Design the top half of a hand-held control head for a glass lifter. Datum: the head's rear end on the arm's axis, y forward, z up. It must take:

- a 22 mm emergency stop at y = 96;
- six snap-in keys of 13 × 28 mm, three on each side at 26 mm pitch, centred at x = ±100, y = 128;
- a 35 mm square neck entering from behind;
- a separate nose, whose neck fills an opening of 50 × 36 mm in the front wall at y = 262, centred at z = -22 and shared by both halves.

An 8 mm paddle shaft at y = 211 and two 10 mm grip dowels at y = 225, x = ±22 to ±92, lie across the head at z = -15. The lower half is joined by eight 3.5 mm tapping screws from below. Each grip also has a flat tang, 24 mm wide, that enters the side at y = 128 and reaches up to z = -11. Hands push with 200 N. Only 20 a year are made, so no mould can be paid for.

I print it in PA12 powder, which is tough enough for knocks and needs no tool. It is blasted and dyed afterwards.

The shells part at z = -15, through the axes of shaft and dowels. Both can then be laid into the lower half and closed in from above, so neither has to be threaded through a finished housing. Thick ribs round the dowels take the hands' force, and the holes have 0.2 mm of play there and 0.5 mm at the shaft.

The wall is 3 mm, which the keys' catches grip. Each group of keys lies on a flat, sloping panel with three cut-outs. The stop button gets a level seat 34 mm wide and a 22.4 mm hole. The boss under that seat is 42 mm wide, so the seat hangs from the wall on a ring 4 mm thick. A boss of 36 mm would leave a ring of 1 mm, too little for a button that is struck hard.

Bosses of 11 mm with 2.8 mm pilot holes, 14 mm deep, take the screws, so none shows on top. There is also a shallow recess, 54 × 46 mm, in the upper face.

The part in CadQuery (millimetres):

```python
"""Upper shell. Here y points to the rear, so the brief's y = 96 lies at -96."""

import cadquery as cq

UPPER = 35
HEAD_WALL = 3
HEAD_PARTING = -15
HEAD_L = 262
SPINE = [(0, 28, -28, 26), (60, 42, -48, 28), (140, 45, -60, 24), (220, 45, -64, 16), (HEAD_L, 43, -60, 11)]  # along, half width, bottom, top
WING = [(20, 18, 186, -50, 21), (60, 30, 180, -48, 20), (105, 54, 169, -44, 16), (142, 82, 160, -39, 9), (168, 104, 152, -34, 3)]  # across, rear, front, bottom, top
KEY_PANEL, KEY_TILT, KEY_X, KEY_CUT = (100, -128, 6), (17, 9), (-26, 0, 26), (13, 28)
GRIP_TANG_L = 30
GRIP_TANG_W = 24
GRIP_TANG_Z = (-23, -11)
GRIP_PATH = [(168.4, -128, -15), (194, -148, -20), (184, -194, -33), (152, -222, -35), (110, -226, -22), (76, -225, -15)]
PADDLE_AT = 211
PADDLE_SHAFT = 8
STOP_BUTTON_AT = 96
GRIP_PIN_AT, GRIP_PIN_X, GRIP_PIN_D, GRIP_PIN_L = -GRIP_PATH[-1][1], 22, 10, 70
SHELL_SCREWS = [(side * x, y) for side in (-1, 1) for x, y in ((56, -70), (28, -190), (28, -243), (118, -83))]
BUTTON_HOLE = 22.4
SIDES = (-1, 1)


def rectangle(x0, x1, y0, y1, r=0):
    sketch = cq.Sketch().push([((x0 + x1) / 2, (y0 + y1) / 2)]).rect(x1 - x0, y1 - y0).reset()
    return sketch.vertices().fillet(r).reset() if r else sketch


def raise_up(sketch, z0, z1, plane="XY"):
    return cq.Workplane(plane).workplane(offset=z0).placeSketch(sketch).extrude(z1 - z0)


def rod(d, length, z, *places):
    """Upright rods that start at height z."""
    return cq.Workplane("XY", origin=(0, 0, z)).pushPoints(places).circle(d / 2).extrude(length)


def section(plane, offset, sketch):
    """The outline of a sketch, set on a plane for a loft."""
    place = cq.Workplane(plane).workplane(offset=offset).plane.location
    return sketch.faces().val().outerWire().moved(place)


def key_panel(side):
    """The sloping face of a wing that carries three keys."""
    return cq.Plane(
        cq.Location((side * KEY_PANEL[0], KEY_PANEL[1], KEY_PANEL[2]))
        * cq.Location((0, 0, 0), (1, 0, 0), KEY_TILT[0])
        * cq.Location((0, 0, 0), (0, 1, 0), side * KEY_TILT[1])
    )


def head_body(inset):
    """Spine and wings as one solid; with an inset, the room inside."""
    spine = cq.Solid.makeLoft([
        section("XZ", y + inset * ((k == 0) - (k == len(SPINE) - 1)),
                rectangle(inset - w, w - inset, low + inset, top - inset, 12 - inset))
        for k, (y, w, low, top) in enumerate(SPINE)
    ])
    wing = cq.Solid.makeLoft([
        section("YZ", x - inset * (k == len(WING) - 1),
                rectangle(inset - front, -rear - 1.3 * inset, low + inset, top - inset, 14 - inset))
        for k, (x, rear, front, low, top) in enumerate(WING)
    ])
    wing = cq.Workplane(obj=wing).cut(
        raise_up(rectangle(-48 - inset, 90, -70, 34 + inset, 12 + inset), -inset, 40, key_panel(1))
    )
    return cq.Workplane(obj=spine).union(wing).union(wing.mirror("YZ"))


BUTTON_SEAT = 23
NOSE_PLUG = (50, 36, -22)  # width, height and middle of the nose's neck


def grip_tang(side, grown=0):
    """The flat end by which a grip is screwed into its wing, seen from above."""
    x, y, _ = GRIP_PATH[0]
    return rectangle(*sorted((side * (x - GRIP_TANG_L - grown), side * (x + grown))), y - GRIP_TANG_W / 2 - grown, y + GRIP_TANG_W / 2 + grown)


def grip_pin_hole(side):
    """A dowel that the shells hold carries each grip's front end, clear of the paddles and their shaft"""
    return (
        cq.Workplane("YZ", origin=(side * (GRIP_PIN_X - 0.3), -GRIP_PIN_AT, HEAD_PARTING))
        .circle((GRIP_PIN_D + 0.2) / 2)
        .extrude(side * (GRIP_PIN_L + 0.6))
    )


def head_fittings():
    """Bosses and seats inside the head"""
    fittings = rod(11, 110, -70, *SHELL_SCREWS)
    for side in SIDES:
        fittings = fittings.union(
            cq.Workplane("XY", origin=(side * (GRIP_PIN_X + 13), 8 - GRIP_PIN_AT, HEAD_PARTING)).box(32, 52, 18)
        )
    return fittings.union(rod(42, 20, BUTTON_SEAT - 4, (0, -STOP_BUTTON_AT)))


def whole_head():
    room = head_body(HEAD_WALL).cut(head_fittings())
    plug_w, plug_h, plug_z = NOSE_PLUG
    head = (
        head_body(0)
        .cut(room)
        .cut(raise_up(rectangle(-UPPER / 2 - 0.3, UPPER / 2 + 0.3, -UPPER / 2, UPPER / 2 + 0.3, 3), -1, HEAD_WALL + 1, "XZ"))
        .cut(raise_up(rectangle(-plug_w / 2, plug_w / 2, plug_z - plug_h / 2, plug_z + plug_h / 2, 6), HEAD_L - HEAD_WALL - 1, HEAD_L + 1, "XZ"))
        .cut(cq.Workplane("YZ", origin=(-60, -PADDLE_AT, HEAD_PARTING)).circle((PADDLE_SHAFT + 0.5) / 2).extrude(120))
    )
    for side in SIDES:
        head = head.cut(raise_up(grip_tang(side, 0.3), GRIP_TANG_Z[0], GRIP_TANG_Z[1] + 0.4))
        head = head.cut(grip_pin_hole(side))
    return head


def make_upper_shell():
    shell = (
        whole_head()
        .cut(raise_up(rectangle(-200, 200, -300, 50), -100, HEAD_PARTING))
        .cut(rod(34, 12, BUTTON_SEAT, (0, -STOP_BUTTON_AT)))
        .cut(rod(BUTTON_HOLE, 30, 0, (0, -STOP_BUTTON_AT)))
        .cut(rod(2.8, 14, HEAD_PARTING, *SHELL_SCREWS))
    )
    for side in SIDES:
        shell = shell.cut(
            cq.Workplane(key_panel(side))
            .workplane(offset=-HEAD_WALL - 1)
            .pushPoints([(x, 0) for x in KEY_X])
            .rect(*KEY_CUT)
            .extrude(HEAD_WALL + 2)
        )
    top_panel = cq.Plane(cq.Location((0, -180, 20.2)) * cq.Location((0, 0, 0), (1, 0, 0), 5.7))
    return shell.cut(raise_up(rectangle(-27, 27, -23, 23, 6), -1, 9, top_panel))


result = make_upper_shell()
```
